This plate closes the output end of a 1 kW servo motor under a spin coater's deck. It locates the motor, carries the front bearing and passes heat to the deck. Stations run inward from the deck's underside; angles are anticlockwise seen from inside.

- Deck: 66 mm bore; M5 screws, radius 41, at 45° and every 90°.
- Splash guard: seated at −3; M4, radius 24, at 0, 120, 240°.
- Shaft seal 15 x 25 x 5 from −2; bearing 40 x 12 from 6.
- Bearing clamp: 58 mm disc, 8 mm tab to radius 44 at 0°; M4, radius 24, at 60, 180, 300°.
- Housing: 134 mm bore, 4.5 deep, from 16.
- M5 tie bolts, radius 62, at 45° and every 90°, with 1 mm sealing washers; 4 mm dowel, radius 62, 255°.
- Live coils start at 22.3, radius 42 to 52.5; keep 4 mm away.
- Loads: 324 N radial, 100 N axial, 5.73 N m.
- IP65; 500 yearly.

The bearing must run true to the housing, so the 40 mm seat and the 134 mm spigot are turned in one chucking. C45 steel from a slug suits 500 a year, and nickel plating protects it.

The seal is pressed in from inside against a shoulder at −2. The bearing seat is 11.9 mm deep, so the 12 mm bearing stands 0.1 mm proud and the clamp nips it. The clamp lies in a 58.3 mm recess with a slot for its tab, and a 1 mm chamfer leads it in.

The spigot is 4 mm long with 0.04 mm of play. Its groove squeezes a 1 mm O-ring into 0.75 mm. Tie-bolt heads are sunk so that the face sits flat on the deck. Every tapped hole is blind, so none leaks.

A recess 78 to 114 mm across, 2.1 mm deep, leaves 4.4 mm to the coils. Without it there would be 2.3 mm.

The part in FreeCAD (millimetres):

```python
"""Front plate."""

import math
import FreeCAD as App
import Part
from FreeCAD import Vector

SLIP = 0.04  # off a spigot that slides into its bore
NIP = 0.1  # a clamped bearing stands so far out of its seat
SEAL_LEAD_D, SEAL_LEAD_L = 0.6, 0.9  # 18 degree mouth of a seal's bore, ISO 6194
REAM, REAM_RUN_OUT = 0.2, 1  # a reamer's hole is drilled so much smaller, and deeper
PITCH = {2: 0.4, 2.5: 0.45, 3: 0.5, 4: 0.7, 5: 0.8}
CLEARANCE = {2: 2.2, 2.5: 2.9, 3: 3.4, 4: 4.5, 5: 5.5}
MOUTH = 0.3  # chamfer at a tapped or reamed hole
FRONT_BEARING = (17, 40, 12)  # 6203: bore, outside, width
SHAFT_SEAL = (15, 25, 5)  # its PTFE lip runs dry and bears the coater's solvents
BOLT_SEAL = (5.7, 9, 1)
DOWEL = (4, 30)
DRUM_D = 140
FRONT_T = 16
SPIGOT_D = 134
FRONT_SPIGOT_L = 4
DRUM_GROOVE_D = 132.5
DRUM_GROOVE_W = 1.5
DRUM_GROOVE_LAND = 1
BOLT_M, BOLT_R, BOLT_BORE_D, BOLT_SUNK = 5, 62, 11, 5.5
BOLT_BORE_L = BOLT_SUNK + BOLT_SEAL[2]
CORNERS = (45, 135, 225, 315)  # tie bolts and mounting holes stand in line
DOWEL_ANGLE = 255
FRONT_DOWEL_DEEP = 12
BOSS_D, BOSS_H, BOSS_BORE = 66, 3, 17  # locates the motor in the spinner's deck
MOUNT_M, MOUNT_R, MOUNT_DEEP = 5, 41, 8
GUARD_M, GUARD_R, GUARD_ANGLES, GUARD_DEEP = 4, 24, (0, 120, 240), 6  # blind holes in the boss, for a splash guard
RETAINER_M = 4
RETAINER_R = 24
RETAINER_ANGLES = (60, 180, 300)
RETAINER_DEEP = 6.5
RETAINER_D = 58
RETAINER_PLAY = 0.3
TAB_W, TAB_R, TAB_LEAD = 8, 44, 0.5  # the retainer is held by a tab that stands out past the rotor, and clocked by it in a slot
SHAFT_SEAL_AT, SEAL_MOUTH_AT, FRONT_BEARING_AT = -2, 3.5, 6
RETAINER_AT = FRONT_BEARING_AT + FRONT_BEARING[2]
FRONT_FLOOR, FRONT_END = RETAINER_AT - NIP, FRONT_T + FRONT_SPIGOT_L
FRONT_RELIEF_D, FRONT_RECESS_D, FRONT_RECESS_BORE = 34, 114, 78  # the recess keeps the plate 4 mm from the coils
FRONT_OUTSIDE = [
    (BOSS_D, -BOSS_H, 0.5), (BOSS_D, 0), (DRUM_D, 0, 1), (DRUM_D, FRONT_T, 0.3),
    (SPIGOT_D - SLIP, FRONT_T), (SPIGOT_D - SLIP, FRONT_END, 0.5)]
FRONT_INSIDE = [
    (BOSS_BORE, -BOSS_H, 0.5), (BOSS_BORE, SHAFT_SEAL_AT), (SHAFT_SEAL[1], SHAFT_SEAL_AT),
    (SHAFT_SEAL[1], SEAL_MOUTH_AT - SEAL_LEAD_L), (SHAFT_SEAL[1] + SEAL_LEAD_D, SEAL_MOUTH_AT), (FRONT_RELIEF_D, SEAL_MOUTH_AT),
    (FRONT_RELIEF_D, FRONT_BEARING_AT), (FRONT_BEARING[1], FRONT_BEARING_AT), (FRONT_BEARING[1], FRONT_FLOOR, 0.5),
    (RETAINER_D + RETAINER_PLAY, FRONT_FLOOR), (RETAINER_D + RETAINER_PLAY, FRONT_END, 1)]
FRONT_GROOVE = (DRUM_GROOVE_D, FRONT_T + DRUM_GROOVE_LAND, DRUM_GROOVE_W)


def polar(radius, angle):
    return radius * math.cos(math.radians(angle)), radius * math.sin(math.radians(angle))


def circle_of(radius, angles):
    return [polar(radius, angle) for angle in angles]


def outline(outside, inside):
    """The closed half section of a turned piece as (diameter, z) points, with its chamfers cut."""
    corners, points = outside + inside[::-1], []
    for k, (d, z, *chamfer) in enumerate(corners):
        if not chamfer:
            points.append((d, z))
            continue
        for d_next, z_next, *_ in (corners[k - 1], corners[(k + 1) % len(corners)]):
            share = chamfer[0] / math.hypot((d_next - d) / 2, z_next - z)
            points.append((d + (d_next - d) * share, z + (z_next - z) * share))
    return points


def face_of(points):
    return Part.Face(Part.makePolygon(points + points[:1]))


def turned(outside, inside):
    section = face_of([Vector(d / 2, 0, z) for d, z in outline(outside, inside)])
    return section.revolve(Vector(0, 0, 0), Vector(0, 0, 1), 360)


def ring(outside, bore, z, height):
    base = Vector(0, 0, z)
    return Part.makeCylinder(outside / 2, height, base).cut(Part.makeCylinder(bore / 2, height, base))


def groove_ring(groove):
    root, z, width = groove
    return ring(root + 6, root, z, width)


def tap_drill(size):
    return round(size - PITCH[size], 2)


def ream_drill(size):
    return round(size - REAM, 1)


def drilled_depth(size, deep):
    return deep + 3 * PITCH[size]


def blind_hole(size, deep, drill, drilled):
    """What a drill and the tool that follows it take away, from a face at z = 0 downward. None passes a seal."""
    wall = [(size + 2 * MOUTH, 0), (size, -MOUTH), (size, -deep), (drill, -deep), (drill, -drilled)]
    return turned(wall[::-1], [(0, -drilled), (0, 0)])


def tapped_hole(size, deep):
    return blind_hole(size, deep, tap_drill(size), drilled_depth(size, deep))


def reamed_hole(size, deep):
    return blind_hole(size, deep, ream_drill(size), deep + REAM_RUN_OUT)


def from_rear(hole, radius, angles, z):
    return [hole.translated(Vector(x, y, z)) for x, y in circle_of(radius, angles)]


def from_front(hole, radius, angles, z):
    flip = App.Rotation(Vector(1, 0, 0), 180)
    return [hole.transformed(App.Placement(Vector(x, y, z), flip).toMatrix()) for x, y in circle_of(radius, angles)]


plate = turned(FRONT_OUTSIDE, FRONT_INSIDE)
plate = plate.cut(groove_ring(FRONT_GROOVE))

holes = []
for x, y in circle_of(BOLT_R, CORNERS):
    holes.append(Part.makeCylinder(CLEARANCE[BOLT_M] / 2, FRONT_END + 1, Vector(x, y, 0)))
    holes.append(Part.makeCylinder(BOLT_BORE_D / 2, BOLT_BORE_L, Vector(x, y, 0)))
holes += from_front(tapped_hole(MOUNT_M, MOUNT_DEEP), MOUNT_R, CORNERS, 0)
holes += from_front(tapped_hole(GUARD_M, GUARD_DEEP), GUARD_R, GUARD_ANGLES, -BOSS_H)
holes += from_rear(tapped_hole(RETAINER_M, RETAINER_DEEP), RETAINER_R, RETAINER_ANGLES, FRONT_FLOOR)
holes += from_rear(reamed_hole(DOWEL[0], FRONT_DOWEL_DEEP), BOLT_R, [DOWEL_ANGLE], FRONT_END)
for hole in holes:
    plate = plate.cut(hole)

plate = plate.cut(ring(FRONT_RECESS_D, FRONT_RECESS_BORE, FRONT_FLOOR, FRONT_END - FRONT_FLOOR))

# the slot for the retainer's tab
half = (TAB_W + RETAINER_PLAY) / 2
flank = [(half, FRONT_FLOOR), (half, FRONT_END - TAB_LEAD), (half + TAB_LEAD, FRONT_END)]
slot = face_of([Vector(0, y, z) for y, z in flank + [(-y, z) for y, z in flank[::-1]]])
plate = plate.cut(slot.extrude(Vector(TAB_R, 0, 0)))

result = plate.removeSplitter()
Part.show(result)
```
